This part sits between a robot car's circuit board and the open cup that holds its rolling nose ball. It closes the cup and sets the nose's height. Heights are from the floor, radii from the ball's vertical axis.

- Cup's top face: 15.2 mm. Board's underside: 22.2 mm.
- Four 4 mm steel balls lie in the cup at 90° to each other, at radius 5.45 mm, with their tops at 12.65 mm. They push up and must be held down.
- Their pockets are open at the top and reach radius 6.85 mm. They are 4.2 mm wide at their floor, height 8.3 mm, and widen upward by 0.6° a side.
- Two 2 mm screws pass down into the cup, 15 mm apart, on a line midway between the balls.
- Sensors stand 10.8 mm from the axis along that line.
- The load on the nose is 0.43 N.
- Cup, balls and this part must hold together as a unit until they are screwed to the board.

Seven millimetres of height between cup and board would be a thick lump if solid, so I core it from the board's side. That leaves a 1.4 mm floor and a wall of about the same thickness. Acetal suits the steel balls that roll against it dry, and injection moulding forms both sides with a plain two-part mould.

Four pads reach 2.55 mm down into the cup's pockets and end at the tops of the small balls. They take the balls' upward push, and they also centre the part and fix its angle. Each pad has a small rib on both flanks, 4.44 mm across the pair. The pocket is about 4.3 mm wide there, so each rib bites by roughly 0.05 mm and keeps the unit shut until it is fitted.

Two tubes of 5.6 mm diameter, with 2.2 mm holes, carry the screws' clamping force straight from board to cup. They end 10.3 mm from the axis, clear of the sensors.

The part in build123d (millimetres):

```python
"""Caster base."""

from math import cos, radians, sin, sqrt
from build123d import *

SIDES = (1, -1)  # left, right
STANDING = (Align.CENTER, Align.CENTER, Align.MIN)
HANGING = (Align.CENTER, Align.CENTER, Align.MAX)
DRAFT = 0.6  # degrees, on all mouldings
ROOT = 0.4  # radius in the mouldings' inside corners
RIB_R = 0.3  # crush ribs
TYRE_D = 34
AXLE_Z = TYRE_D / 2
MOTOR_H = 10
TAPE_T = 0.2  # stuck on the motor, it insulates it from the tracks that pass over it
MOTOR_DROP = TAPE_T + MOTOR_H / 2  # from the deck to the shaft
LOWER_Z = AXLE_Z + MOTOR_DROP
M2_CLEAR = 2.2
BALL_D = 11
SIDE_BALL_D = 4
SIDE_BALL_R = 5.45
SIDE_BALL_Z = BALL_D / 2 + sqrt(((BALL_D + SIDE_BALL_D) / 2) ** 2 - SIDE_BALL_R ** 2)
SIDE_BALL_ANGLES = (0, 90, 180, 270)
CASTER_EAR_ANGLE = 45
CUP_TOP = 15.2
CASTER_SCREW_PITCH = 15
POCKET_W = 4.2
BASE_D, BASE_EAR_W, BASE_WALL = 15.8, 5.6, 1.4
PAD_W, PAD_R = 4, (4.9, 6.6)  # thrust pads over the side balls
PAD_RIB_AT, PAD_GRIP = 6.1, 0.12  # ribs on the pads' flanks, proud of the pocket's width at its floor


def polar(r, angle):
    return r * cos(radians(angle)), r * sin(radians(angle))


CASTER_EARS = [polar(s * CASTER_SCREW_PITCH / 2, CASTER_EAR_ANGLE) for s in SIDES]

high, pad_h = LOWER_Z - CUP_TOP, CUP_TOP - SIDE_BALL_Z - SIDE_BALL_D / 2
with BuildPart() as base:
    with BuildSketch(Plane.XY.offset(CUP_TOP)):
        Circle(BASE_D / 2)
    extrude(amount=high, taper=DRAFT)
    with BuildSketch(Plane.XY.offset(CUP_TOP + BASE_WALL)):  # cored from the deck's side
        Circle(BASE_D / 2 - BASE_WALL)
    extrude(amount=high - BASE_WALL, taper=-DRAFT, mode=Mode.SUBTRACT)
    fillet(base.edges(Select.LAST).group_by(Axis.Z)[0], ROOT)
    with BuildSketch(Plane.XY.offset(CUP_TOP)):
        with Locations(*CASTER_EARS):
            Circle(BASE_EAR_W / 2)
    extrude(amount=high, taper=DRAFT)
    with Locations(*[(x, y, LOWER_Z) for x, y in CASTER_EARS]):
        Hole(M2_CLEAR / 2)
    with BuildSketch(Plane.XY.offset(CUP_TOP)):  # the pads enter the cup's pockets, which centres and clocks the base
        with PolarLocations(sum(PAD_R) / 2, len(SIDE_BALL_ANGLES), SIDE_BALL_ANGLES[0]):
            Rectangle(PAD_R[1] - PAD_R[0], PAD_W)
    extrude(amount=-pad_h, taper=3)
    for angle in SIDE_BALL_ANGLES:  # the ribs keep the caster shut until it is screwed on
        with Locations(*[Rot(0, 0, angle) * Pos(PAD_RIB_AT, s * (POCKET_W / 2 + PAD_GRIP - RIB_R), CUP_TOP - pad_h / 2) for s in SIDES]):
            Cylinder(RIB_R, pad_h / 2, align=STANDING)
            Cone(RIB_R / 2, RIB_R, pad_h / 4, align=HANGING)

result = base.part
```
